Lower half of a drone's tilting camera pod; 60,000 a year. Datum: middle of the tilt axis, x left, y aft, z up, mm.
- Bay: cheeks at x ±14.6 with 7.2 seats out to x ±16.6; back wall at y 10; ground at z −16. The pod turns from 30° up to 90° down.
- Upper half: meets this one at z 0; 1.4 x 5 screws from below at (±7, 5.7).
- Servo: lies along the axis, x −2.8 to 12.6, y −10.4 to 3.1, z ±3.1. Its 4.4 shaft leaves on the left, and its case must turn the pod with up to 20 mN m.
- Camera: 8 square, centred at x −8.2, from y −4.3 forward to −7.8, with its lens to y −11.1.
- Leads: four, leaving on the right along the axis.
- Front window: 23 x 5.8 x 0.5, over both halves.

Splitting the pod on its tilt axis solves most of the problem. Trunnion bores, window recess and lens hole are all cut in half by the joint, so they open upward and the mould needs no side core.

Each end carries half of a 7 mm trunnion that runs out to x 16.4. Its 4.8 mm bore passes the servo's shaft on one side and the leads on the other. The body is 28.4 mm wide, 0.4 mm clear of each cheek. The back is round, with a radius of 9.2 mm, so it turns clear of the back wall. The front stands 12.2 mm from the axis, and its rounded corner keeps about 3 mm from the ground.

Ribs on the floor cradle the servo's case and back the camera, and the upper half closes on them. Each screw head sits in a deep counterbore under 1.3 mm of plastic, so 3.7 mm of the screw bites above. A lip at the back locates the upper half.

ABS with a 1.1 mm wall is enough here, injection moulded.

The model, in build123d:

```python
"""Pod bottom."""

import math
from functools import cache
from build123d import *

WALL = 1.0
PIN_DRAFT = 0.6  # on posts, ribs and cores
PLAY = 0.2
SMALL_HOLE = 1.6
SMALL_BORE = 3.1
SMALL_BOSS = 3.2
CAM_W, CAM_R, CAM_FRONT, CAM_FACE, CAM_WALL = 28.4, 9.2, 12.2, 6, 1.1
TRUNNION_D, TRUNNION_BORE, TRUNNION_L = 7, 4.8, 2.2
CAM_SCREWS, CAM_SCREW_Z = [(-7, 5.7), (7, 5.7)], -1.3
WINDOW_W, WINDOW_H, WINDOW_T, WINDOW_R = 23, 5.8, 0.5, 1.5
EYE_X, EYE, EYE_Y, EYE_HOLE = -8.2, 8, -7.8, 5.2  # the camera: its place, its side, the front of its body, the hole for its field of view
SERVO_T = 6.2
SERVO_H = 15.4
SERVO_TOP = 12.6


def slope(angle):
    return math.tan(math.radians(angle))


def oblong(x0, x1, y0, y1, radius=None):
    return [(x, y, radius) if radius else (x, y) for x, y in ((x0, y0), (x1, y0), (x1, y1), (x0, y1))]


def patch(x, y, width, length, radius=None):
    return oblong(x - width / 2, x + width / 2, y - length / 2, y + length / 2, radius)


def outline(corners, z=0, inset=0):
    """A closed line at height z, anticlockwise through the corners, moved inward by inset."""
    bends = []
    for before, here, after in zip(corners[-1:] + corners[:-1], corners, corners[1:] + corners[:1]):
        point = Vector(*here[:2], z)
        come, go = (point - Vector(*before[:2], z)).normalized(), (Vector(*after[:2], z) - point).normalized()
        turn = math.atan2(come.cross(go).Z, come.dot(go))
        if abs(turn) < 1e-6:
            continue
        inward = Vector(0, 0, 1).cross(come + go).normalized()
        point += inward * inset / math.cos(turn / 2)
        radius = max(here[2] - math.copysign(1, turn) * inset, 0.3) if len(here) > 2 else 0
        run, rise = radius * math.tan(abs(turn) / 2), radius / math.cos(turn / 2) - radius
        bends.append((point - come * run, point + inward * math.copysign(rise, turn), point + go * run))
    edges = []
    for bend, following in zip(bends, bends[1:] + bends[:1]):
        if (bend[0] - bend[2]).length > 1e-6:
            edges.append(Edge.make_three_point_arc(*bend))
        if (bend[2] - following[0]).length > 1e-6:
            edges.append(Edge.make_line(bend[2], following[0]))
    return Wire(edges)


def tiers(corners, *levels):
    """A solid through that outline at each (z, inset)."""
    return Solid.make_loft([outline(corners, z, inset) for z, inset in sorted(levels)], ruled=True)


def rib(corners, foot, tip, draft=PIN_DRAFT, inset=0):
    """The outline at foot, narrowing toward tip; a negative draft widens it."""
    return tiers(corners, (foot, inset), (tip, inset + abs(tip - foot) * slope(draft)))


def pin(at, d, foot, tip, draft=PIN_DRAFT):
    """A round post or core of diameter d at foot, narrowing toward tip."""
    height, plane = abs(tip - foot), Plane((*at[:2], foot), x_dir=(1, 0, 0), z_dir=(0, 0, tip - foot))
    if not draft:
        return Solid.make_cylinder(d / 2, height, plane)
    return Solid.make_cone(d / 2, d / 2 - height * slope(draft), height, plane)


def rod(d, start, end):
    way = Vector(end) - Vector(start)
    return Solid.make_cylinder(d / 2, way.length, Plane(start, z_dir=way))


def brick(x0, x1, y0, y1, z0, z1):
    return Solid.make_box(abs(x1 - x0), abs(y1 - y0), abs(z1 - z0), Plane((min(x0, x1), min(y0, y1), min(z0, z1))))


def sides(*solids):
    return [*solids, *[s.mirror(Plane.YZ) for s in solids]]


@cache
def pod_skin(wall=0):
    front, x = -CAM_FRONT + WINDOW_T * wall / CAM_WALL, CAM_W / 2 - wall
    lower = [(front + 0.2, -CAM_FACE, 2.5), (-3.5, -CAM_R, CAM_R), (CAM_R, -CAM_R, CAM_R)]
    profile = [(front, 0), *lower, *[(y, -z, r) for y, z, r in reversed(lower)]]
    edge = 1.2 - 0.6 * wall
    with BuildPart() as skin:
        add(Plane.YZ * tiers(profile, (-x - 0.1, wall + edge), (edge - x - 0.1, wall), (x + 0.1 - edge, wall), (x + 0.1, wall + edge)))
        add(tiers(patch(0, 0, 2 * x, 40), *[(z, abs(z) * slope(1)) for z in (-10, 0, 10)]), mode=Mode.INTERSECT)
    return skin.part


def pod_half(way):
    """Shell, trunnions and the cradles of servo and camera, above (1) or below (-1) the axis."""
    foot, end = SERVO_TOP - SERVO_H, CAM_W / 2 + TRUNNION_L
    with BuildPart() as inside:
        add([rib(oblong(x, x + CAM_WALL, -CAM_FRONT, SERVO_T / 2), way * SERVO_T / 2, way * CAM_R, -PIN_DRAFT) for x in (1, 9.5)])
        add(rib(oblong(foot - CAM_WALL - 0.1, foot - 0.1, -CAM_FRONT, -1), way * 1.5, way * CAM_R, -PIN_DRAFT))
        add(rib(oblong(EYE_X - CAM_WALL / 2, EYE_X + CAM_WALL / 2, -CAM_FRONT, -3.2), way * EYE / 2, way * CAM_R, -PIN_DRAFT))
        add(rib(oblong(EYE_X - 2, EYE_X + 2, EYE_Y + 3.6, EYE_Y + 3.6 + CAM_WALL), way * 2, way * CAM_R, -PIN_DRAFT))
        for x, y in CAM_SCREWS:
            d = SMALL_BOSS if way > 0 else SMALL_BORE + 2 * WALL - 0.1
            add(rib(oblong(x - d / 2, x + d / 2, y - d / 2, y + 6, d / 2), 0, way * CAM_R, -PIN_DRAFT))
        add(pod_skin(CAM_WALL * 0.7), mode=Mode.INTERSECT)
    with BuildPart() as half:
        add([pod_skin(), rod(TRUNNION_D, (-end, 0, 0), (end, 0, 0))])
        add(pod_skin(CAM_WALL), mode=Mode.SUBTRACT)
        add(inside.part)
        add(sides(rod(TRUNNION_BORE, (CAM_W / 2 - 2, 0, 0), (end + 1, 0, 0))), mode=Mode.SUBTRACT)
        with BuildSketch(Plane.XZ.offset(CAM_FRONT - WINDOW_T)):
            RectangleRounded(WINDOW_W + PLAY, WINDOW_H + PLAY, WINDOW_R)
        extrude(amount=1, mode=Mode.SUBTRACT)
        add(rod(EYE_HOLE, (EYE_X, -CAM_FRONT, 0), (EYE_X, -CAM_FRONT + 2, 0)), mode=Mode.SUBTRACT)
        split(bisect_by=Plane.XY, keep=Keep.TOP if way > 0 else Keep.BOTTOM)
    return half.part


def pod_bores():
    return [pin(at, SMALL_BORE, CAM_SCREW_Z, -CAM_R - 1, -PIN_DRAFT) for at in CAM_SCREWS]


@cache
def make_pod_bottom():
    with BuildPart() as bottom:
        add(pod_half(-1))
        add(rib(oblong(-2, 2, CAM_R - CAM_WALL - 1.2, CAM_R - CAM_WALL - 0.2), 0.8, -4.4, -PIN_DRAFT))  # a lip that locates the top
        add(brick(-2, 2, CAM_R - CAM_WALL - 0.3, CAM_R - CAM_WALL + 0.2, -2.5, 0))
        add([*pod_bores(), *[pin(at, SMALL_HOLE, 0, CAM_SCREW_Z, 0) for at in CAM_SCREWS]], mode=Mode.SUBTRACT)
    return bottom.part


result = make_pod_bottom()
```
